- Lid of a steering servo; it also mounts the servo in the car.
- Datum: middle of the servo's underside, x toward output, z up, mm.
- Car: four Ø4.3 holes on 48.5x10; body 41x20.
- Case: rim 39.4x18.4, R1.3, z 16.5–17.5; M2x14 screws at (±18.3, ±7.8), threads below z 17.2.
- Motor housing, standing on the case inside the lid: Ø18.7 about (-10.5, 0), trimmed to 17.9 wide and to x -18.7 to -2.3; top z 23.3.
- Pins Ø1.46 needing upper support, with gears: (-13.88, 2.83), pin top 28.0, wheel Ø6.7, gear top 27.0; (-7.41, -2.15), 28.0, Ø13.7, 27.0; (0.52, 0), 27.4, Ø13.8, 25.4.
- Output (10.8, 0): gear Ø17.4 to z 23.2; bearing Ø10, z 26–28.5, load 252 N; O-ring 1.2 thick on a Ø5.2 neck, z 28.5–29.9; spline Ø5.9 above.
- Stall reaction to the car: 2.45 N m.
- Knocks and dust, 3,000 a year.

This lid is part of the gearbox, since it aligns three pins and a bearing. It is milled from 6061-T6 bar in two set-ups and anodised. The rim recess, bearing seat and pin seats are all cut in the second, so they stay true to one another.

The recess fits the case's rim with 0.02 mm a side. The skirt ends 0.1 mm above the case's shoulder, so the screws pull the corner posts firmly onto the deck.

The ceiling has two heights, 25.85 and 27.45, to follow the gears. Pads 0.3 high leave each gear 0.15 mm of end play. The pin seats end at z 28.2, with 0.8 mm of roof above. A pocket clears the Ø13.7 wheel by 0.2 mm and leaves 0.8 mm of side wall.

A Ø13 crown houses the seal. Its Ø7.2 bore squeezes the O-ring from 1.2 to 1.0 mm. The ears are 2.5 thick, with holes open to the ends.

The model, in FreeCAD:

```python
"""Top cover."""

import math
import FreeCAD as App
import Part
from FreeCAD import Vector

CASE_L, CASE_W, CASE_H, CORNER_R = 41, 20, 29, 1.5  # standard servo bay
SHOULDER_Z = 16.5
DECK_Z = 17.5
HOUSING_Z = 23.3
RIM_L, RIM_W, RIM_R = 39.4, 18.4, 1.3  # the deck's rim locates the top cover
RIM_PLAY = 0.02
SCREW_X, SCREW_Y = 18.3, 7.8
CORNERS = [(i * SCREW_X, j * SCREW_Y) for i, j in ((1, 1), (-1, 1), (-1, -1), (1, -1))]
CASE_CLEAR = 2.2
HEAD_ROOM_H = 0.9
EDGE_BREAK = 0.2
MOTOR_X = -10.5
RELIEF_R = 2.3
# Gears: module, teeth, profile shift
PRESSURE_ANGLE = 20
MOTOR_PINION = (0.3, 8, 0.5)
WHEEL_1 = (0.3, 21, -0.3)
PINION = (0.3, 10, 0.4)  # on gears 1 and 2
WHEEL_2 = (0.3, 43, 0.4)
WHEEL_3 = (0.3, 44, 0)
LAST_PINION = (0.4, 9, 0.45)
OUTPUT_WHEEL = (0.4, 42, -0.25)
OUTPUT_X, GEAR_1_ANGLE = 10.8, 140
PIN_BORE = 1.5
PAD_D, PAD_H = 2.4, 0.2  # thrust pads under the gears
PINION_L = 3.5
LAST_PINION_L = 7.7
LEAD_IN = 0.15
GEAR_Z = HOUSING_Z + PAD_H
GEAR_3_Z = DECK_Z + PAD_H
OUTPUT_Z = 17.9
HUB_H = 8.1
UPPER_BEARING_D, UPPER_BEARING_W = 10, 2.5
SHAFT_END_PLAY = 0.2  # between the bearings with the top cover on
EAR_L, EAR_T, EAR_R = 54.5, 2.5, 2
EAR_HOLES_X, EAR_HOLES_Y, EAR_HOLE_D, EAR_SLOT_W = 48.5, 10, 4.3, 2.8  # standard servo mounting pattern
WELL_L, WELL_W, WELL_POST_R, WELL_R = 39.4, 18.2, 1.45, 2.1
SKIRT_Z = SHOULDER_Z + 0.1  # the screws draw the corner posts onto the deck; the skirt stays clear
END_PLAY, COVER_PAD_H, PIN_SEAT_Z, COVER_LEAD_IN = 0.15, 0.3, 28.2, 0.3
LOW_CEILING_Z = GEAR_3_Z + LAST_PINION_L + END_PLAY + COVER_PAD_H
HIGH_CEILING_Z = GEAR_Z + PINION_L + END_PLAY + COVER_PAD_H
GEAR_2_POCKET_D, GEAR_1_POCKET_D = 14.1, 8.8
CROWN_D, CROWN_Z, SEAL_BORE, SEAL_Z, LIP_BORE = 13, 30.4, 7.2, 29.9, 6.2  # the bore squeezes the O-ring 15 %


def polar(r, angle, about=(0, 0)):
    return about[0] + r * math.cos(math.radians(angle)), about[1] + r * math.sin(math.radians(angle))


def direction(a, b):
    return math.degrees(math.atan2(b[1] - a[1], b[0] - a[0]))


def involute(angle):
    return math.tan(angle) - angle


def centre_distance(a, b):
    """Of two profile-shifted gears."""
    module, teeth_a, shift_a = a
    _, teeth_b, shift_b = b
    rack = working = math.radians(PRESSURE_ANGLE)
    goal = involute(rack) + 2 * math.tan(rack) * (shift_a + shift_b) / (teeth_a + teeth_b)
    for _ in range(5):
        working -= (involute(working) - goal) / math.tan(working) ** 2
    return module * (teeth_a + teeth_b) / 2 * math.cos(rack) / math.cos(working)


def between(a, to_a, b, to_b):
    """The point at these distances from a and b, to the right of the line from a to b."""
    span = math.dist(a, b)
    corner = math.degrees(math.acos((to_a**2 + span**2 - to_b**2) / (2 * to_a * span)))
    return polar(to_a, direction(a, b) - corner, a)


MOTOR_AT, OUTPUT_AT = (MOTOR_X, 0), (OUTPUT_X, 0)
GEAR_1_AT = polar(centre_distance(MOTOR_PINION, WHEEL_1), GEAR_1_ANGLE, MOTOR_AT)
GEAR_3_AT = polar(centre_distance(LAST_PINION, OUTPUT_WHEEL), 180, OUTPUT_AT)
GEAR_2_AT = between(GEAR_1_AT, centre_distance(PINION, WHEEL_2), GEAR_3_AT, centre_distance(PINION, WHEEL_3))
EAR_HOLES = [(i * EAR_HOLES_X / 2, j * EAR_HOLES_Y / 2) for i, j in ((1, 1), (-1, 1), (-1, -1), (1, -1))]
NECK_Z = HUB_H + UPPER_BEARING_W
SEAT_Z = OUTPUT_Z + NECK_Z + SHAFT_END_PLAY  # floor of the upper bearing's seat


def rounded_box(length, width, height, r, z=0, at=(0, 0)):
    """Centred on at, with its vertical edges rounded."""
    box = Part.makeBox(length, width, height, Vector(at[0] - length / 2, at[1] - width / 2, z))
    return box.makeFillet(r, [e for e in box.Edges if e.BoundBox.ZLength > height / 2])


def cylinder(d, at, z, top):
    return Part.makeCylinder(d / 2, top - z, Vector(*at, z))


def lead_in(d, at, z, size):
    """Widens the mouth of a bore that goes up from z."""
    return Part.makeCone(d / 2 + size, d / 2, size, Vector(*at, z))


def relief():
    """The four corners, each rounded about its screw."""
    side = 4 * RELIEF_R
    x, y = SCREW_X - RELIEF_R + side / 2, SCREW_Y - RELIEF_R + side / 2
    return Part.makeCompound([
        rounded_box(side, side, HEAD_ROOM_H, RELIEF_R, CASE_H - HEAD_ROOM_H, (i * x, j * y))
        for i in (-1, 1) for j in (-1, 1)
    ])


def bay(length, width, post_r, corner_r):
    """A pocket's outline that leaves a round post at each corner screw."""
    x, y, screw, reach = length / 2, width / 2, CORNERS[0], post_r + corner_r
    at_end = (x - corner_r, SCREW_Y - math.sqrt(reach**2 - (x - corner_r - SCREW_X) ** 2))
    at_side = (SCREW_X - math.sqrt(reach**2 - (y - corner_r - SCREW_Y) ** 2), y - corner_r)
    to_end, to_side = direction(screw, at_end), direction(screw, at_side)
    onto, off = polar(post_r, to_end, screw), polar(post_r, to_side, screw)
    end_mid = polar(corner_r, direction(at_end, onto) / 2, at_end)
    post_mid = polar(post_r, (to_end + to_side) / 2, screw)
    side_mid = polar(corner_r, (direction(at_side, off) + 90) / 2, at_side)
    quarter = [(x, 0), (x, at_end[1]), end_mid, onto, post_mid, off, side_mid, (at_side[0], y), (0, y)]
    edges = []
    # Counterclockwise, one quarter after the other
    for i, j in ((1, 1), (-1, 1), (-1, -1), (1, -1)):
        p = [Vector(i * px, j * py, 0) for px, py in quarter]
        if i != j:
            p.reverse()
        edges += [
            Part.LineSegment(p[0], p[1]).toShape(),
            Part.Arc(p[1], p[2], p[3]).toShape(),
            Part.Arc(p[3], p[4], p[5]).toShape(),
            Part.Arc(p[5], p[6], p[7]).toShape(),
            Part.LineSegment(p[7], p[8]).toShape(),
        ]
    return Part.Face(Part.Wire(edges))


def ears():
    plate = rounded_box(EAR_L, CASE_W, EAR_T, EAR_R, SKIRT_Z)
    slot_l = EAR_L - EAR_HOLES_X
    for x, y in EAR_HOLES:
        plate = plate.cut(cylinder(EAR_HOLE_D, (x, y), SKIRT_Z, SKIRT_Z + EAR_T))
        corner = Vector(math.copysign(EAR_L / 2, x) - slot_l / 2, y - EAR_SLOT_W / 2, SKIRT_Z)
        plate = plate.cut(Part.makeBox(slot_l, EAR_SLOT_W, EAR_T, corner))
    return plate


def break_top(shape, z):
    return shape.makeChamfer(EDGE_BREAK, [e for e in shape.Edges if e.CenterOfMass.z > z - 1e-4])


cover = break_top(rounded_box(CASE_L, CASE_W, CASE_H - SKIRT_Z, CORNER_R, SKIRT_Z), CASE_H)
cover = cover.cut(relief())
cover = cover.fuse(ears()).removeSplitter()
cover = cover.fuse(cylinder(CROWN_D, OUTPUT_AT, CASE_H, CROWN_Z)).removeSplitter()
cover = break_top(cover, CROWN_Z)

# Recess for the deck's rim, gear well and the pocket for gears 1 and 2
cover = cover.cut(rounded_box(RIM_L + 2 * RIM_PLAY, RIM_W + 2 * RIM_PLAY, DECK_Z, RIM_R + RIM_PLAY))
rim_edges = [
    e for e in cover.Edges
    if e.CenterOfMass.z < SKIRT_Z + 1e-4
    and abs(e.CenterOfMass.x) < CASE_L / 2 - 0.5
    and abs(e.CenterOfMass.y) < CASE_W / 2 - 0.5
]
cover = cover.makeChamfer(EDGE_BREAK, rim_edges)
cover = cover.cut(bay(WELL_L, WELL_W, WELL_POST_R, WELL_R).extrude(Vector(0, 0, LOW_CEILING_Z)))
for at, d in ((GEAR_2_AT, GEAR_2_POCKET_D), (GEAR_1_AT, GEAR_1_POCKET_D)):
    cover = cover.cut(cylinder(d, at, 0, HIGH_CEILING_Z))
cover = cover.removeSplitter()

# Thrust pads with the pins' seats
for at, ceiling in ((GEAR_1_AT, HIGH_CEILING_Z), (GEAR_2_AT, HIGH_CEILING_Z), (GEAR_3_AT, LOW_CEILING_Z)):
    z = ceiling - COVER_PAD_H
    cover = cover.fuse(cylinder(PAD_D, at, z, ceiling)).removeSplitter()
    cover = cover.cut(cylinder(PIN_BORE, at, z, PIN_SEAT_Z))
    cover = cover.cut(lead_in(PIN_BORE, at, z, LEAD_IN))

# Upper bearing's seat, O-ring bore and lip
for d, mouth, floor in ((UPPER_BEARING_D, LOW_CEILING_Z, SEAT_Z), (SEAL_BORE, SEAT_Z, SEAL_Z)):
    cover = cover.cut(cylinder(d, OUTPUT_AT, mouth, floor))
    cover = cover.cut(lead_in(d, OUTPUT_AT, mouth, COVER_LEAD_IN))
cover = cover.cut(cylinder(LIP_BORE, OUTPUT_AT, 0, CROWN_Z + 1))
for at in CORNERS:
    cover = cover.cut(cylinder(CASE_CLEAR, at, 0, CROWN_Z + 1))

result = cover.removeSplitter()
Part.show(result)
```
